- Carries one swinging rotor arm at a corner of a drone's frame; 6,000 a year.
- Datum on the side beam's outer face: x along the beam to its near end, y across its height, z outward. The beam covers y -5 to 65 and ends at x 17.
- M6 screws from outside at x -12 and 8, y 10 and 50; M6 from inside at x -34, y 10 and 50, reaching 10 mm past the face. The beam has a 6 mm dowel hole at (-2, 50) and a slot at (-23, 10).
- Hinge: 12 mm shaft along y at x -31, z 49.4, in an arm fork 48.2 mm wide centred on y 0.
- Lock rod: 6 mm pin along y at x 27.3, z 0.7, in a fork 25.8 mm wide.
- Arm stops press at x 16.5, z 16.1, y ±26.5, along a line 52° from x.
- A 10 mm hose and four leads of 3 to 6 mm pass through, below y -5.
- Full thrust: 285 N m on the hinge, about 100 N m on the stops.

The hinge moment decides this piece. Two flanged 12 x 14 bushes at the ends of a 46 mm knuckle lie 34 mm apart, so each takes 285 / 0.034 = 8.4 kN. The knuckle has a 12.5 mm radius, which leaves 5.5 mm of wall round the bushes. I estimate 275 MPa there, still to be tested. That rules out a die casting and suits 7075-T6, at about 440 MPa yield.

Milling from a block would turn most of it into chips, so I forge it with 3° draft. The back, pocket and knuckle are then milled.

The foot is 11.2 mm thick, and 10 mm where it is milled, in the pocket and under the outer screws' heads. That gives the inner screws their full 10 mm of thread. Three 4 mm ribs tie it to the knuckle block. Two pressed dowels locate it and take the shear. A 29 x 13 mm slot with rounded corners passes the hose and leads just clear of the beam's edge. The slanted stop face is forged on.

The model, in build123d:

```python
"""Left fixture. x and y are the brief's, but z = 0 lies 29 mm outside the beam's face: the foot's back is at z -29."""

import math
from functools import cache
from build123d import *

BEAM_H = 70
FRAME_Y = 187  # outer face of the side beams
CROSS_X = 272
PORT_X, PORT_Z = 10, 20  # screw ports of the cross beams
TIE_X = 240  # two more screws hold each fixture from inside the frame, one of them right under its knuckle
DOWELS, DOWEL_D, DOWEL_L, DOWEL_OUT = [(251, -PORT_Z), (CROSS_X, PORT_Z)], 6, 10, 4.5  # they locate a fixture: along the beam, and toward its ribs
ARM_ANGLE = 52
ARM_ROOT = (274, 216)
ARM_STEP = 30
PIVOT = (-3, -37)
KNUCKLE_R = 12.5
KNUCKLE_H = 23
BUSH_D = 14
LOCK_V = 40
PIN_EYE = 6.03
EYE_R = 6.5
STOP_PAD = (9, 31.5)
ROD_PIN = (-5.5, LOCK_V - 1)
Y = Vector(0, 1, 0)
Z = Vector(0, 0, 1)
CUT = Mode.SUBTRACT
KEEP = Mode.INTERSECT
PITCH = {3: 0.5, 4: 0.7, 5: 0.8, 6: 1, 8: 1.25}
SIDES = (-1, 1)


def sin(a):
    return math.sin(math.radians(a))


def cos(a):
    return math.cos(math.radians(a))


def tan(a):
    return math.tan(math.radians(a))


def rect(x0, x1, y0, y1, r=0):
    return [(x0, y0, r), (x1, y0, r), (x1, y1, r), (x0, y1, r)]


def both_sides(half):
    """Corners on the +y side, followed by their mirror images."""
    return [*half, *[(c[0], -c[1], *c[2:]) for c in half[::-1] if c[1]]]


def rounded(corners, inset=0.0):
    """For each corner (x, y, radius) of an outline drawn inset: where its arc starts and ends, its radius (+ turns left) and its first direction."""
    points = [Vector(c[0], c[1]) for c in corners]
    hand = math.copysign(1, sum(p.cross(q).Z for p, q in zip(points, points[1:] + points[:1])))
    arcs = []
    for k, p in enumerate(points):
        a, b = (p - points[k - 1]).normalized(), (points[(k + 1) % len(points)] - p).normalized()
        left = math.copysign(1, a.cross(b).Z)
        q = p + Z.cross(a + b) * (hand * inset / (1 + a.dot(b)))
        r = max(corners[k][2] - inset * left * hand, 0.3) if corners[k][2:] and corners[k][2] else 0
        t = r * tan(a.get_angle(b) / 2)
        arcs.append((q - a * t, q + b * t, r * left, a))
    return arcs


def outline(corners, inset=0.0, on=Plane.XY):
    arcs, edges = rounded(corners, inset), []
    for (start, end, r, way), following in zip(arcs, arcs[1:] + arcs[:1]):
        edges += [Edge.make_tangent_arc(start, way, end)] if r else []
        edges.append(Edge.make_line(end, following[0]))
    return on * Face(Wire(edges))


def pad(corners, z0, z1, draft=0.0, on=Plane.XY, mode=Mode.ADD, inset=0.0):
    """An outline extruded from z0 to z1; it narrows on the way by the draft."""
    first = outline(corners, inset, on.offset(z0))
    if not draft:
        return extrude(first, abs(z1 - z0), dir=on.z_dir * math.copysign(1, z1 - z0), mode=mode)
    return loft([first, outline(corners, inset + abs(z1 - z0) * tan(draft), on.offset(z1))], ruled=True, mode=mode)


def taper(*faces):
    return Solid.make_loft([f.outer_wire() for f in faces], ruled=True)


def rib(root, z0, tip, z1):
    return taper(outline(root, on=Plane.XY.offset(z0)), outline(tip, on=Plane.XY.offset(z1)))


def slab(corners, z, low, high, draft, on=Plane.XY):
    """A solid that narrows both ways from a parting at z."""
    return taper(*[outline(corners, abs(h - z) * tan(draft), on.offset(h)) for h in (low, z, high)])


def cone(at, along, d, length, draft=0.0):
    plane = Plane(at, z_dir=along)
    return Solid.make_cone(d / 2, d / 2 - length * tan(draft), length, plane) if draft else Solid.make_cylinder(d / 2, length, plane)


def pegs(spots, z0, z1, d, draft=0.0, on=Plane.XY, mode=Mode.ADD):
    """Round bosses or cored holes from z0 to z1 at each spot."""
    add([cone(on.from_local_coords((*s[:2], z0)), on.z_dir * math.copysign(1, z1 - z0), d, abs(z1 - z0), draft) for s in spots], mode=mode)


def drilled(at, along, d, depth):
    return {"at": tuple(at), "along": tuple(along), "d": d, "depth": depth}


def reamed(at, along, d, depth):
    return {**drilled(at, along, round(d - 0.2, 1), depth + 3), "ream": d}


def tapped(at, along, m, depth, pitch=None):
    return {**drilled(at, along, round(m - (pitch or PITCH[m]) + 0.01, 1), depth + 2 * (pitch or PITCH[m]) + 0.3 * m), "tap": m, "tap_depth": depth, **({"pitch": pitch} if pitch else {})}


def drill(holes):
    """Cuts drilled, countersunk, reamed and tapped holes; the depth runs to the drill's point."""
    tools = []
    for h in holes:
        r, point = h["d"] / 2, h["d"] / 2 / tan(59)
        wide, to = h.get("tap", h.get("ream", 0)) / 2, h.get("tap_depth", h["depth"] - point - 0.5)
        mouth = [(wide, -0.5), (wide, to), (r, to)] if wide else [(r, -0.5)]
        if "countersink" in h:
            mouth = [(h["countersink"] / 2 + 0.5, -0.5), (r, h["countersink"] / 2 - r)]
        tools.append(Plane(h["at"], z_dir=h["along"]) * Solid.revolve(outline([(0, -0.5), *mouth, (r, h["depth"] - point), (0, h["depth"])], on=Plane.XZ), 360, Axis.Z))
    add(tools, mode=CUT)


CROSS_PORTS = [(z * PORT_Z, x * PORT_X) for z in SIDES for x in SIDES]
TIE_BOLTS = [(TIE_X, z * PORT_Z) for z in SIDES]


def in_fixture(u, v):
    return u * cos(ARM_ANGLE) + v * sin(ARM_ANGLE), u * sin(ARM_ANGLE) - v * cos(ARM_ANGLE)


def on_foot(spots):
    """From places on the beam."""
    return [(x - ARM_ROOT[0], ARM_STEP + z) for x, z in spots]


FIXTURE_BACK, FOOT_T, FIXTURE_STOCK, FORGE_DRAFT = FRAME_Y - ARM_ROOT[1], 10, 1.2, 3
FIXTURE_FLOOR, FIXTURE_PART, FOOT_END, FOOT_TOP = FIXTURE_BACK + FOOT_T, FIXTURE_BACK - FIXTURE_STOCK, 19.4, ARM_STEP + BEAM_H / 2
FIXTURE_BOLTS = on_foot([(CROSS_X + x, z) for z, x in CROSS_PORTS])
FIXTURE_RIBS, RIB_T, EAR_W = ((-41.4, -1), (-23, -1), (-2, -6)), 4, 12.2  # ribs: place and top
KNUCKLE, ROD_EAR = in_fixture(*PIVOT), in_fixture(*ROD_PIN)
KNUCKLE_SPOT, BOLT_SPOT, BACK_END = 41, 12, FOOT_END + 0.3
FIXTURE_POCKET = rect(-18, 14.5, -19.5, 19.5, 6.5)
SLOT_AT, SLOT_SIZE, SLOT_R = (-1.7, -11.7), (29, 13), 5.5  # for the arm's hose and leads
CABLE_SLOT = rect(*[c + s * size / 2 for c, size in zip(SLOT_AT, SLOT_SIZE) for s in SIDES], SLOT_R)
FOOT_HOLES = [drilled((*p, FIXTURE_BACK), Z, 6.6, FOOT_T + 4) for p in FIXTURE_BOLTS]
FOOT_THREADS = [tapped((*p, FIXTURE_BACK), Z, 6, FOOT_T + 3) for p in on_foot(TIE_BOLTS)]
FOOT_DOWELS = [reamed((*p, FIXTURE_BACK), Z, DOWEL_D - 0.02, DOWEL_L - DOWEL_OUT + 1.5) for p in on_foot(DOWELS)]
EAR_HOLE = reamed((ROD_EAR[0], EAR_W + 0.5, ROD_EAR[1]), -Y, PIN_EYE, 2 * EAR_W + 2)


@cache
def fixture_forging():
    (kx, kz), (ex, ez), part, floor, lean = KNUCKLE, ROD_EAR, FIXTURE_PART, FIXTURE_FLOOR + FIXTURE_STOCK, tan(FORGE_DRAFT)
    top, r, pad_end = kz + KNUCKLE_R, KNUCKLE_R - 0.05, FOOT_END + 3
    near, far = (lambda z, s=s: kx + s * (KNUCKLE_R + (kz - z) * lean) for s in SIDES)
    shoulder, flank = -far(kz - 7) / tan(ARM_ANGLE), KNUCKLE_H + FIXTURE_STOCK + (top - part) * lean
    with BuildPart() as ear:
        add(slab(rect(10, 40, -EAR_W, EAR_W), part, ez - EYE_R - 1, ez + EYE_R + 1, FORGE_DRAFT))
        pad([(12, part), (FOOT_END + 0.6, part), (FOOT_END + 2, ez - EYE_R, 3), (ex + EYE_R, ez - EYE_R, 4), (ex + EYE_R + 0.3, part), (ex + EYE_R - 0.2, ez + EYE_R, 6), (FOOT_END + 1, floor - 2), (12, floor - 2)], -15, 15, on=Plane.XZ, mode=KEEP)
    with BuildPart() as forging:
        pad([(near(part), part), (30, part), (30, -30 / tan(ARM_ANGLE)), (far(shoulder), shoulder, 3), (far(top), top, r), (near(top), top, r)], -35, 35, on=Plane.XZ)
        plan = both_sides([(-55, flank), (STOP_PAD[0] - 4, flank, 4), (*STOP_PAD, 4), (pad_end, STOP_PAD[1], 3), (pad_end, 21, 2), (FOOT_END, 19, 2)])
        pad(plan, part, top + 1, FORGE_DRAFT, mode=KEEP)
        pad([(near(part), 20), (FOOT_END - 2.4, 20), (FOOT_END - 2.4, FOOT_TOP, 5), (near(part), FOOT_TOP, 5)], part, floor, FORGE_DRAFT)
        add(ear.part)
        for x, high in FIXTURE_RIBS:
            root = RIB_T / 2 + (high - floor + 1) * lean
            add(rib(rect(x - root, x + root, 20, FOOT_TOP - 2), floor - 1, rect(x - RIB_T / 2, x + RIB_T / 2, 21.5, 27), high))
        pad(FIXTURE_POCKET, floor, top + 1, -FORGE_DRAFT, mode=CUT, inset=3)
    return forging.part


@cache
def make_left_fixture():
    top = KNUCKLE[1] + KNUCKLE_R
    with BuildPart() as fixture:
        add(fixture_forging())
        pad(rect(-60, BACK_END, -40, FOOT_TOP + 1), FIXTURE_BACK, FIXTURE_PART - 1, mode=CUT)
        pad(FIXTURE_POCKET, FIXTURE_FLOOR, top, mode=CUT)
        pad(CABLE_SLOT, FIXTURE_BACK, FIXTURE_FLOOR, mode=CUT)
        pegs(FIXTURE_BOLTS[2:], FIXTURE_FLOOR, top, BOLT_SPOT, mode=CUT)
        for s in SIDES:
            pegs([KNUCKLE], s * KNUCKLE_H, s * FOOT_TOP, KNUCKLE_SPOT, on=Plane.XZ, mode=CUT)
            pegs([KNUCKLE], s * KNUCKLE_H, s * (KNUCKLE_H - 0.5), BUSH_D + 1, 45, on=Plane.XZ, mode=CUT)
        pegs([KNUCKLE], -KNUCKLE_H, KNUCKLE_H, BUSH_D, on=Plane.XZ, mode=CUT)
        drill(FOOT_HOLES + FOOT_THREADS + FOOT_DOWELS + [EAR_HOLE])
    return fixture.part


result = make_left_fixture()
```
